Datum: y from the front face of the bridge's foot, positive to the rear; z from the table top.

- Front wall of the cover round a measuring machine's driven leg. It travels with the bridge, so weight counts.
- It closes the front edge of a 2 mm aluminium side sheet. That edge runs through y, z = 188, 824; 122, 136; -24, 82; -24, 10 mm.
- A removable lid closes the other side, 158 mm away.
- A threaded lug for the lid is welded inside, 120 mm below the top.
- Under the toe, the table ends 114 mm from the side sheet. Beyond it lies an open slot, which should be covered as low as is safe.
- Keep 4 mm or more off the table.
- Load: a hand's push. 200 a year.

The side sheet's edge sets the path, so this is one strip 158 mm wide with two bends in opposite directions, of about 64° and 70°. Laser cutting and a press brake do that without a special tool.

I take 2 mm 5052 aluminium. It bends to a 2 mm inside radius, welds to the aluminium side sheet and lug, and weighs about 0.8 kg; steel of the same thickness would add 1.5 kg to the bridge. It is coated after welding.

The toe's lower edge is not straight. Over the table it ends at 10 mm, level with the side sheet. Over the slot it drops to 5 mm, to leave a smaller gap. The lower part is 49 mm wide and starts 5 mm before the table's edge, so the slot's border is covered too, and still clears the table by 5 mm.

The part in build123d (millimetres):

```python
"""Leg cover front. The front face of the bridge's foot is at y = 552 here, and the table top at z = 0.
x runs from the middle of the strip; the side sheet is at -x, the lid at +x."""

import math
from build123d import *

LEG_COVER_W = 162
LEG_COVER_T = 2
LEG_FRONT = [(740, 824), (674, 136), (528, 82), (528, 10)]
TOE_TAB = (49, 5)  # width and drop of the toe's edge over the slot
FOOT_W = LEG_COVER_W - 2 * LEG_COVER_T


def span(ends):
    return ends[1] - ends[0]


def about(width, centre=0):
    return centre - width / 2, centre + width / 2


def outline(corners, plane=Plane.XY):
    """A sketch through corners (u, v), or (u, v, radius) where they are rounded."""
    ends = []
    for before, here, after in zip([corners[-1], *corners], corners, [*corners[1:], corners[0]]):
        point = Vector(*here[:2])
        back, on = ((Vector(*other[:2]) - point).normalized() for other in (before, after))
        radius, half = here[2] if len(here) > 2 else 0, math.radians(back.get_angle(on)) / 2
        reach = radius / math.tan(half)
        crown = point + (back + on).normalized() * (radius / math.sin(half) - radius) if radius else None
        ends.append((point + back * reach, crown, point + on * reach))
    with BuildSketch(plane) as sketch:
        with BuildLine():
            for (start, crown, end), (following, _, _) in zip(ends, [*ends[1:], ends[0]]):
                if crown is not None:
                    ThreePointArc(start, crown, end)
                if (following - end).length > 1e-6:
                    Line(end, following)
        make_face()
    return sketch.sketch


def rounded(corners, radius):
    return [(*corner[:2], radius) for corner in corners]


def rectangle(us, vs, radius=0):
    return rounded([(us[0], vs[0]), (us[1], vs[0]), (us[1], vs[1]), (us[0], vs[1])], radius)


def inset(corners, by, closed=True):
    """The corners of a line that runs by to the left of the given one; by may differ from side to side."""
    points, out = [Vector(*corner[:2]) for corner in corners], []
    lefts = [Vector(0, 0, 1).cross(b - a).normalized() for a, b in zip(points, [*points[1:], points[0]])]
    shifts = by if isinstance(by, tuple) else (by,) * len(points)
    for k, point in enumerate(points):
        a, b, p, q = lefts[k - 1], lefts[k], shifts[k - 1], shifts[k]
        if not closed and k in (0, len(points) - 1):
            shift = a * p if k else b * q
        else:
            shift = Vector(p * b.Y - q * a.Y, q * a.X - p * b.X) / a.cross(b).Z
        out.append((point.X + shift.X, point.Y + shift.Y))
    return out


def folded(line, thickness, radius=None):
    """The section of a sheet that lies to the left of line, bent with the inside radius given."""
    radius, points = radius or thickness, [Vector(*point) for point in line]
    lefts = [(b - a).cross(c - b).Z > 0 for a, b, c in zip(points, points[1:], points[2:])]
    near = [0, *(radius + thickness * left for left in lefts), 0]
    far = [0, *(radius + thickness * (not left) for left in lefts), 0]
    return [(*p, r) for p, r in zip(line, near)] + [(*p, r) for p, r in zip(inset(line, thickness, False), far)][::-1]


def prism(corners, ends, plane=Plane.XY, mode=Mode.ADD):
    """Extrudes an outline between two coordinates of the axis that is square to the plane."""
    way = Vector(*(abs(v) for v in plane.z_dir))
    start = Plane(way * ends[0], x_dir=plane.x_dir, z_dir=plane.z_dir)
    extrude(outline(corners, start), span(ends), dir=way, mode=mode)


def block(xs, ys, zs, radius=0, mode=Mode.ADD):
    prism(rectangle(xs, ys, radius), zs, mode=mode)


TOE_Y, TOE_Z = LEG_FRONT[-1]
TOE_LINE = [*LEG_FRONT[:-1], (TOE_Y, TOE_Z - TOE_TAB[1])]

with BuildPart() as part:
    prism(folded(TOE_LINE, LEG_COVER_T), about(FOOT_W), Plane.YZ)
    block((-FOOT_W / 2, FOOT_W / 2 - TOE_TAB[0]), (TOE_Y, TOE_Y + LEG_COVER_T), (0, TOE_Z), mode=Mode.SUBTRACT)

result = part.part
```
